Design the intermediate gear for the last stage of a tractor's wheel drive. Three of them stand on fixed pins round the axis and pass torque from a central sun to a ring gear on the hub.

The teeth are module 4, 20 degrees. The sun has 18 teeth with a profile shift of +0.3; the ring has 78. The pins lie 96 mm from the drive's axis. Each pin is 55 across and carries two needle bearings side by side, 68 outside and 35 wide each. The faces beside the gear are 72.5 apart, and a hardened washer of 55 × 78 × 1 lies against each.

At peak the hub takes 13 kN m, of which five sixths pass through these three gears. They turn at up to 182 rpm, both ways, in clean oil. A year's build takes 300.

A centre distance of 96 with an 18-tooth sun leaves 30 teeth: 4 × (18 + 30)/2 = 96. A shift of −0.3 balances the sun's +0.3 and keeps that distance.

At peak each gear passes 13,000 × 5/6/(3 × 0.156) = 23 kN. A tooth is pushed on one flank by the sun and on the other by the ring, so its root bends both ways. Over a width of 70 that is about 235 MPa, which asks for a hard case on a tough core: 16MnCr5, hobbed and case-hardened.

The width of 70 also covers both needle bearings, and leaves 1.25 on each side for a washer and a little play.

The bore carries 46 kN, since both tooth forces push the same way. It is ground after hardening to 67.94, so that the bearings sit tight. Almost 20 mm of steel remains between bore and tooth root. A 1 mm chamfer at each end starts the bearings.

The part in FreeCAD (millimetres):

```python
"""Idler."""

import math
import FreeCAD as App
import Part
from FreeCAD import Vector

MODULE, SHIFT, BACKLASH = 4, 0.3, 0.2
IDLER_TEETH = 30
IDLER_W = 70
IDLER_BORE = 68
TIGHT = 0.06


def gear_outline(teeth, shift, play, tip=1.0, root=1.25, z=0, hobbed=True):
    """Involute teeth of 20 degrees with one tooth on +x; play thins each tooth, tip and root are in modules."""
    alpha, pitch_r, step = math.radians(20), MODULE * teeth / 2, 2 * math.pi / teeth
    base_r, tip_r, root_r = pitch_r * math.cos(alpha), pitch_r + MODULE * (tip + shift), pitch_r - MODULE * (root - shift)
    involute = lambda r: math.sqrt(max(r / base_r, 1) ** 2 - 1) - math.acos(min(base_r / r, 1))
    thick = (MODULE * (math.pi / 2 + 2 * shift * math.tan(alpha)) - play) / (2 * pitch_r)
    corner, reach = MODULE * (math.pi / 4 - root * math.tan(alpha)) + play / 2, hobbed * (pitch_r - root_r) / math.tan(alpha)
    rounding = lambda s: 0.4 * math.exp((root_r - math.hypot(root_r, s)) / 0.8) / root_r  # the hob's tip is rounded
    fillet_curve = [(math.hypot(root_r, s), step / 2 - (corner - s) / pitch_r - math.atan(s / root_r) + rounding(s)) for s in (reach * k / 4 for k in range(4 * hobbed))]
    form_r = math.hypot(root_r, reach)
    flank = fillet_curve + [(r, thick + involute(pitch_r) - involute(r)) for r in (form_r + (tip_r - form_r) * k / 6 for k in range(7))]
    at = lambda r, angle: Vector(r * math.cos(angle), r * math.sin(angle), z)
    arcs = lambda points: [Part.Arc(*points[k:k + 3]).toShape() for k in range(0, len(points) - 1, 2)]
    edges = []
    for a in (k * step for k in range(teeth)):
        rise, fall = [at(r, a - half) for r, half in flank], [at(r, a + half) for r, half in reversed(flank)]
        edges += arcs([*rise, at(tip_r, a), *fall, at(root_r, a + step / 2), at(root_r, a + step - flank[0][1])])
    return Part.Face(Part.Wire(edges))


teeth = IDLER_TEETH
shift = -SHIFT
width = IDLER_W
bore = IDLER_BORE - TIGHT

gear = gear_outline(teeth, shift, BACKLASH).extrude(Vector(0, 0, width))
gear = gear.cut(Part.makeCylinder(bore / 2, width))
rims = [e for e in gear.Edges if isinstance(e.Curve, Part.Circle) and abs(e.Curve.Radius - bore / 2) < 0.01]
gear = gear.makeChamfer(1, rims)

result = gear
Part.show(result)
```
